Last gear in the drive of a radio-controlled toy car: it turns the rear axle. Measure x along the axle from the inner face of the gearbox's outer wall, inward.

- Axle: 4 mm hexagon steel bar, pushed through at assembly.
- Driven at 4 to 1 by a nylon pinion of 12 teeth, module 0.6, 20 degrees, profile shift +0.25, 18 mm away, from x = 0.5 to 8.6.
- On the pinion's shaft sits a wheel with a tip radius of 13.65 mm, from x = 8.6 to 12.4.
- The second wall is at x = 15.4. Both walls have 7.2 mm bores, 2.4 deep outside and 1.2 inside; the gear runs in them.
- Room round the gear: radius 15.7.
- Stall torque 0.19 N m; 530 rpm in normal running; greased.
- Needed: 50,000 a year.

Four to one from 12 teeth makes 48. Acetal runs well against the nylon pinion and in plastic bores, and moulding gives teeth, hub and journals in one shot.

The teeth are 6.4 mm wide, from x = 0.8 to 7.2. At stall they see 0.19 / 0.0144 = 13 N, about 9 MPa at the root, so strength doesn't decide the width. The face is recessed to leave a 2.4 mm web and a rim of about 1.7 mm, which keeps the section even as it cools.

The neighbouring wheel comes within 18 - 13.65 = 4.35 mm of the axle. The hub is therefore only 8 mm across, which clears it by 0.35 mm. Journals of 7 mm at both ends run in the case, so the gear keeps its own centre distance whatever the long axle does.

The hexagon bore is 4.08 across flats at its middle and opens toward both ends, for draft and to lead the bar in.

CAD program (FreeCAD, mm):

```python
"""Axle gear. z runs along the axle, inward like the brief's x, but from another zero: z = x - 27.8."""

import math
import FreeCAD as App
import Part
from FreeCAD import Vector

DRAFT = 1.0
PIN_DRAFT = 0.6  # bosses, ribs and bores


def polar(radius, angle, z=0):
    return Vector(radius * math.cos(math.radians(angle)), radius * math.sin(math.radians(angle)), z)


def lean(height, draft=DRAFT):
    return abs(height) * math.tan(math.radians(draft))


def hexagon(flats, z):
    return [polar(flats / math.sqrt(3), 60 * k, z) for k in range(6)]


def spun(profile):
    """A profile of (r, height), turned about the z axis."""
    points = [Vector(r, 0, z) for r, z in profile]
    face = Part.Face(Part.makePolygon(points + points[:1]))
    return face.revolve(Vector(0, 0, 0), Vector(0, 0, 1), 360)


def teeth(count, module, start, end, shift=0):
    """Involute teeth of 20 degrees with their backlash; one tooth points along x."""
    pitch = module * count / 2
    base, tip, root = pitch * math.cos(math.radians(20)), pitch + module * (1 + shift), pitch - module * (1.25 - shift)

    def involute(r):
        a = math.acos(min(base / r, 1))
        return math.tan(a) - a

    def half(r):
        return math.degrees((math.pi / 2 + 2 * shift * math.tan(math.radians(20)) - BACKLASH) / count + involute(pitch) - involute(r))

    low = max(base, root)
    flank = (low, (2 * low + tip) / 3, tip)
    feet = [[polar(root, k * 360 / count + s * half(low), start) for s in (-1, 1)] for k in range(count)]
    edges = []
    for k in range(count):
        middle = k * 360 / count
        up, down = [[polar(r, middle + s * half(r), start) for r in flank] for s in (-1, 1)]
        if low > root:
            edges.append(Part.makeLine(feet[k][0], up[0]))
        edges.append(Part.Arc(*up).toShape())
        edges.append(Part.makeLine(up[-1], down[-1]))
        edges.append(Part.Arc(*reversed(down)).toShape())
        if low > root:
            edges.append(Part.makeLine(down[0], feet[k][1]))
        edges.append(Part.makeLine(feet[k][1], feet[(k + 1) % count][0]))
    return Part.Face(Part.Wire(edges)).extrude(Vector(0, 0, end - start))


BACKLASH = 0.14  # taken off each tooth, in modules
SHIFT = 0.25  # on pinions, and off their wheels
AXLE_FLATS = 4


def hex_bore(flats, start, end):
    """A slip fit on hexagon bar, narrowest in its middle, with a lead-in at each end."""
    middle = (start + end) / 2
    wide = lean(middle - start, PIN_DRAFT)
    levels = [(start, wide + 0.45), (start + 0.5, wide), (middle, 0), (end - 0.5, wide), (end, wide + 0.45)]
    rings = [hexagon(flats + 0.08 + 2 * grow, z) for z, grow in levels]
    outlines = [rings[0][::-1], rings[-1]]
    for a, b in zip(rings, rings[1:]):
        outlines += [[a[k - 1], a[k], b[k], b[k - 1]] for k in range(6)]
    faces = [Part.Face(Part.makePolygon(points + points[:1])) for points in outlines]
    solid = Part.Solid(Part.Shell(faces))
    if solid.Volume < 0:
        solid.reverse()
    return solid


DRIVE_MODULE, DRIVE_TEETH = 0.6, (10, 44, 12, 48)
GEARS_IN, GEARS_OUT = -12, -27.6  # reference planes near the walls, whose inner faces lie at -12.4 and -27.8

gear = teeth(DRIVE_TEETH[3], DRIVE_MODULE, GEARS_OUT + 0.6, -20.6, -SHIFT)
recess = Part.makeCone(23.6 / 2 - lean(4.1), 23.6 / 2, 4.1, Vector(0, 0, -24.6))
gear = gear.cut(recess)

shoulder, foot = GEARS_IN - 0.8, GEARS_OUT - 2.6
axle = spun([
    (0, foot),
    (3.2, foot),
    (3.5, foot + 0.3),
    (3.5, -25),
    (4, -25),
    (4 - lean(shoulder + 25, PIN_DRAFT), shoulder),
    (3.5, shoulder),
    (3.5, -10.3),
    (3.2, -10),
    (0, -10),
])
gear = gear.fuse(axle).removeSplitter()
gear = gear.cut(hex_bore(AXLE_FLATS, GEARS_OUT - 2.7, -9.9))

result = gear
Part.show(result)
```
